Three motor leads, 1.5 thick, run lengthwise past a spinning rotor and must never touch it. Keep them apart. Heights in mm start at the motor housing's rear face; x points from the axis to the leads. The rotor is 67 across and turns at 2,500 rpm between 6.3 and 21.1. The leads cross over it at 23.1 and go down at x 36.8, with y 0 and ±4.6, closing to ±3.5 at the bottom. A thin sensor pair runs beside them at y −7. They lie in a curved slot 7.2 wide on a radius of 34.7, its end centres at ±9°. The slot passes the housing's floor (0 to 5.8), then lies open to the 70 bore, and ends blind in the frame, which begins at 19, at 24. The air there may reach 85 °C. Only the leads' own spring pushes on the part. 1,500 a year.

There is 1.5 mm between the rotor and the line of the bore, so the guide is a thin curved wall. It runs from radius 34.2 to 35 mm, which leaves 0.7 mm to the rotor and puts 0.8 mm of nylon in front of the leads. It reaches up to 21 mm, almost the rotor's full height, and stops there so that the leads can cross above it.

A wall this thin needs holding at both ends. Below, it thickens into a foot 4 mm high that stands in the slot through the housing's floor, with 0.2 mm of play. Above, two ribs run on to the slot's blind end in the frame; their last 5 mm fit with 0.05 mm of play and are bonded.

The ribs are 1.2 mm wide at y ±2, so they also part the three leads. PA12 insulates and bears the warmth. Printing it from powder saves a mould for such a small yearly number. Such a print holds only about ±0.2 mm, so the 0.05 mm at the rib heads is a drawn size. Nothing stands on their inner side, so heads 0.2 mm too deep still go in; the wall then stands 0.15 mm further in and leaves 0.55 mm to the rotor. Heads 0.2 mm too shallow leave 0.25 mm, so the bond needs an epoxy that fills such a gap.

CAD program (FreeCAD, mm):

```python
"""Lead guide. A wall between rotor and leads, on a foot that stands in the housing's floor. The heads of its two ribs are bonded in the frame.

z = 0 is the foot's underside, 1.5 above the motor housing's rear face. HOUSING_Z, FRAME_Z and GUIDE_Z count from the rear cover's outer face, 8.5 below that rear face.
"""

import math
import FreeCAD as App
import Part
from FreeCAD import Vector

BOND_PLAY = 0.05
CHANNEL_R, CHANNEL_W, CHANNEL_ANGLE = 34.7, 7.2, 9  # the curved slot that the motor leads run in
GUIDE_BORE, GUIDE_PLAY, GUIDE_FOOT_AT, GUIDE_FOOT_H, GUIDE_RIB_W, GUIDE_RIB_Y = 68.4, 0.2, 1.5, 4, 1.2, 2  # it walls the leads off from the rotor
COVER_H = 8.5
HOUSING_H = 19
HOUSING_BORE = 70
FRAME_H = 6.5
FRAME_WEB = 1.5
STACK_SEAT = 2
HOUSING_Z = COVER_H
FRAME_Z = HOUSING_Z + HOUSING_H
GUIDE_Z = HOUSING_Z + GUIDE_FOOT_AT


def polar(radius, angle):
    return Vector(radius * math.cos(math.radians(angle)), radius * math.sin(math.radians(angle)), 0)


def pattern(radius, angles):
    return [polar(radius, angle) for angle in angles]


def channel_outline(play=0):
    r = CHANNEL_W / 2 - play
    a = CHANNEL_ANGLE
    outer = pattern(CHANNEL_R + r, (-a, 0, a))
    inner = pattern(CHANNEL_R - r, (a, 0, -a))
    end = polar(CHANNEL_R, a) + polar(r, a + 90)
    start = polar(CHANNEL_R, -a) + polar(r, -a - 90)
    arcs = [
        Part.Arc(*outer),
        Part.Arc(outer[2], end, inner[0]),
        Part.Arc(*inner),
        Part.Arc(inner[2], start, outer[0]),
    ]
    return Part.Face(Part.Wire([arc.toShape() for arc in arcs]))


def cylinder(radius, height, z=0):
    # the seam lies at -x, away from the guide
    return Part.makeCylinder(radius, height, Vector(0, 0, z)).rotated(Vector(0, 0, 0), Vector(0, 0, 1), 180)


wall_h, head_from, height = (FRAME_Z + z - GUIDE_Z for z in (STACK_SEAT, 0, FRAME_H - FRAME_WEB))
wall = channel_outline(GUIDE_PLAY).extrude(Vector(0, 0, wall_h))
wall = wall.common(cylinder(HOUSING_BORE / 2, wall_h))

ribs = []
for start, end, play in ((0, head_from, GUIDE_PLAY), (head_from, height, BOND_PLAY)):
    channel = channel_outline(play).extrude(Vector(0, 0, end - start)).translated(Vector(0, 0, start))
    for side in (-1, 1):
        corner = Vector(GUIDE_BORE / 2 - GUIDE_RIB_W, side * GUIDE_RIB_Y - GUIDE_RIB_W / 2, start)
        ribs.append(Part.makeBox(CHANNEL_W, GUIDE_RIB_W, end - start, corner).common(channel))

guide = wall.multiFuse(ribs).removeSplitter()
guide = guide.cut(cylinder(GUIDE_BORE / 2, height, GUIDE_FOOT_H)).removeSplitter()

result = guide
Part.show(result)
```
